- Holds the clamp of a flexible cable carrier on top of a robot's forearm.
- Datum: midpoint of the forearm's pad; x toward the wrist.
- Pad: 48 mm long, about 30 wide, with two M8 threads at x ±12. Behind it the forearm lies some 19 mm lower.
- Clamp: centre at x −75, turned 15° from the forearm's line, clockwise seen from above; foot 52 × 18 mm, two M6 screws 38 mm apart along it, put in from above.
- Load: weight and swing of two carrier loops, 1.28 and 1.10 m long, as the forearm rolls to and fro.
- Coolant mist; cables hang close by, so no sharp corners.
- 1,000 a year.

The clamp sits 75 mm behind the pad's middle, so a flat plate bolted to the pad and reaching back is enough. Nothing needs a bend.

It is 130 × 60 mm of S235, laser-cut. The 60 mm width carries the turned clamp foot with metal to spare on both sides. The thickness is 6 mm: the clamp's M6 screws then get a full diameter of thread in the plate itself, and no loose nuts hang over the forearm.

Two Ø9 holes match the pad's M8 threads. The two M6 holes stand on a line 15° off the plate's length, so that the carrier leaves in its own direction.

Corners are rounded to 8 mm because the loops swing past them. The rims above and below are rounded by 1 mm all round, as sharp ones would chafe the carrier. After cutting, an edge-rounding machine rounds the rims on both sides, the holes are drilled and tapped in a jig, and the plate is powder-coated with its M6 threads plugged, as powder in them would stop the screws.

The part in FreeCAD (millimetres):

```python
"""Carrier plate.

x = 0 lies 215 mm from the pad's middle toward the wrist, so the brief's datum is at x = -215 here. z = 0 is the pad's face.
"""

import FreeCAD as App
import Part
from FreeCAD import Vector

CLEARANCE = {8: 9}

FOREARM_PAD_HOLES = [(-215 + u, 0) for u in (-12, 12)]
CARRIER_PLATE, CARRIER_PLATE_T = (-320, -190, -30, 30), 6
FOREARM_CLAMP = App.Placement(Vector(-290, 0, 0), App.Rotation(Vector(0, 0, 1), -15))  # the bundle runs along its x
CLAMP_BOLTS, CLAMP_THREAD = [(-19, 0), (19, 0)], 6


def hole(point, d):
    """A tool that cuts right through the plate."""
    return Part.makeCylinder(d / 2, CARRIER_PLATE_T + 2, point - Vector(0, 0, 1))


x0, x1, y0, y1 = CARRIER_PLATE
thick = CARRIER_PLATE_T

plate = Part.makeBox(x1 - x0, y1 - y0, thick, Vector(x0, y0, 0))
corners = [e for e in plate.Edges if abs(e.CenterOfMass.z - thick / 2) < 0.01]
plate = plate.makeFillet(8, corners)

# both outer rims rounded, as the carrier's loops swing past
rims = [e for e in plate.Edges if abs(e.CenterOfMass.z - thick / 2) > thick / 2 - 0.01]
plate = plate.makeFillet(1, rims)

# pad screws
cuts = [hole(Vector(x, y, 0), CLEARANCE[8]) for x, y in FOREARM_PAD_HOLES]
# cable clamp screws. Threads are plain, at their major diameter.
cuts += [hole(FOREARM_CLAMP.multVec(Vector(x, y, 0)), CLAMP_THREAD) for x, y in CLAMP_BOLTS]

result = plate.cut(cuts)
Part.show(result)
```
